- Holds the stator and the rotor bearings of a flat motor on its reducer, in the palm of a prosthetic hand.
- Heights count from the reducer's rim face.
- Reducer: 38 mm across, with a pilot of 26.96 mm that rises to 1.0. Six M2 screws come up through it at 16 mm radius and end at 3.0.
- Housing bore round both: 38 mm, up to 1.5.
- Clutch on the reducer's input: 11.7 mm across, up to 3.8.
- Rotor shaft: 3 mm, with a 4 mm collar up to 4.5. Two bearings of 3 × 7 × 3 mm sit above the collar, and the rotor's hub starts at 10.5.
- Stator: bore 15 mm, from 3.2 to 10.9, glued onto its seat.
- Torque on the stator: 75 mNm at most.
- Dry and enclosed; it warms with the motor.
- 300 a year.

Stator and rotor run with a small air gap, so stator seat, bearing seat and rim must be concentric. All three are turned in one chucking. 7075-T6 carries the motor's heat into the housing and holds M2 threads.

The rim is 37.9 mm across and 3.2 mm thick. A 27 mm recess, 1.1 mm deep, centres it on the reducer's pilot. The six M2 threads run through the rim and hold each screw over 3 mm, one and a half diameters.

The hub is 14.96 mm outside and rises to 10.5. Its 6.99 mm bore presses both bearings in, one on the other, from 4.5 up. They stand on a lip that is 0.5 mm thick and open to 6 mm, so it touches only the outer ring and clears the shaft's collar.

Below the lip, a 12 mm bore gives the clutch its room. The hub wall there is still 1.5 mm.

The model, in OpenSCAD:

```openscad
// Motor flange. The reducer's rim face lies at z = 1, so each z is 1 mm more than the height counted from that face.

$fn = 96;
eps = 0.01;

PRESS = 0.02;
RUN = 0.04;
SLIDE = 0.1;
REDUCER = 38;
REDUCER_Z = [-5.5, 2];
REDUCER_PILOT = 27;
REDUCER_RIM = 1;
REDUCER_BOLTS = [for (k = [0:5]) polar(16, 30 + 60 * k)];
FLANGE_TOP = 4.2;
HUB = 15;
CLUTCH = 12;
CLUTCH_TOP = 5;
MOTOR_BEARING = [3, 7, 3];  // 683
MOTOR_BEARING_Z = 5.5;
HUB_TOP = MOTOR_BEARING_Z + 2 * MOTOR_BEARING[2];
FLANGE_OUTSIDE = [
    [HUB - 0.8, HUB_TOP],
    [HUB - RUN, HUB_TOP - 0.4],
    [HUB - RUN, FLANGE_TOP],
    [REDUCER - SLIDE, FLANGE_TOP],
    [REDUCER - SLIDE, REDUCER_RIM]
];
FLANGE_INSIDE = [
    [7.6, HUB_TOP],
    [7 - PRESS / 2, HUB_TOP - 0.3],
    [7 - PRESS / 2, MOTOR_BEARING_Z],
    [6, MOTOR_BEARING_Z],
    [6, CLUTCH_TOP],
    [CLUTCH, CLUTCH_TOP],
    [CLUTCH, REDUCER_Z[1] + SLIDE],
    [REDUCER_PILOT, REDUCER_Z[1] + SLIDE],
    [REDUCER_PILOT, REDUCER_RIM + 0.3],
    [REDUCER_PILOT + 0.6, REDUCER_RIM]
];

function polar(r, degrees) = [r * cos(degrees), r * sin(degrees)];

function reversed(points) = [for (i = [len(points) - 1:-1:0]) points[i]];

// A round hole along z, open at both ends.
module bore(d, z0, z1) {
    translate([0, 0, z0 - eps])
        cylinder(d = d, h = z1 - z0 + 2 * eps);
}

// A profile of [diameter, z], revolved about z.
module turned(profile) {
    rotate_extrude()
        polygon([for (p = profile) [p[0] / 2, p[1]]]);
}

difference() {
    turned(concat(FLANGE_OUTSIDE, reversed(FLANGE_INSIDE)));
    for (at = REDUCER_BOLTS)
        translate(at)
            bore(2, REDUCER_RIM, FLANGE_TOP);
}
```
